A forklift carries a 2,650 kg robot arm by two pockets, one on each flank, so each bears about 13 kN, and 300 are needed a year. The tines are 125 mm wide and 50 mm thick. Each pocket lies level in two upright steel plates, 15 mm thick, which occupy 0 to 15 mm and 322 to 337 mm behind the front plate's front face; their openings are cut to suit the pocket, up to 170 mm wide and 100 mm high, and it is joined to them for good. The pockets stay on the robot in a dusty brickworks.

The tine needs a smooth tunnel with room to steer into. Standard box section of 160 by 80 by 6 mm leaves 148 by 68 mm inside: 11.5 mm at each side of the tine and 18 mm in height. It only has to be sawn and drilled, and S235 welds straight into the plates.

With the whole 13 kN midway between the plates, the bending moment is 13,000 × 322 / 4 = 1.05 kN m. With its rounded corners the section modulus is about 70,000 mm³, so the stress is 15 MPa.

The tube is 506 mm long. It stands 10 mm out in front, which leaves an edge for the weld, and 159 mm behind, which guides the tine further. The full load on that rear end would give 13,000 × 159 / 70,000 = 30 MPa. The upper and lower faces have three 10 mm holes each, so that water and dust can fall out whichever face is down. The front two in each face lie 60 mm from the tube's front end, so that their edges are 30 mm clear of the front plate's back. At 20 mm the plate would cover them wholly, and the weld at its back would meet their edges.

The model, in FreeCAD:

```python
"""Fork pocket. z runs to the rear from the tube's front end, which stands 10 mm in front of the front plate's front face; y is up."""

import FreeCAD as App
import Part
from FreeCAD import Vector

W, H, WALL, LENGTH = 160, 80, 6, 506
DRAIN_D = 10
DRAINS = [(-35, 60), (35, 60), (0, LENGTH - 60)]  # x, z of the drains, clear of both plates and their welds


def oblong(w, h, r, length):
    """A bar along z, centred on the axis, with its long edges rounded."""
    bar = Part.makeBox(w, h, length, Vector(-w / 2, -h / 2, 0))
    long_edges = [e for e in bar.Edges if abs(e.CenterOfMass.z - length / 2) < 1e-6]
    return bar.makeFillet(r, long_edges)


tube = oblong(W, H, 2 * WALL, LENGTH).cut(oblong(W - 2 * WALL, H - 2 * WALL, WALL, LENGTH))

# Each drill passes through both the lower and the upper wall
drills = [Part.makeCylinder(DRAIN_D / 2, H + 2, Vector(x, -H / 2 - 1, z), Vector(0, 1, 0)) for x, z in DRAINS]

result = tube.cut(drills)
Part.show(result)
```
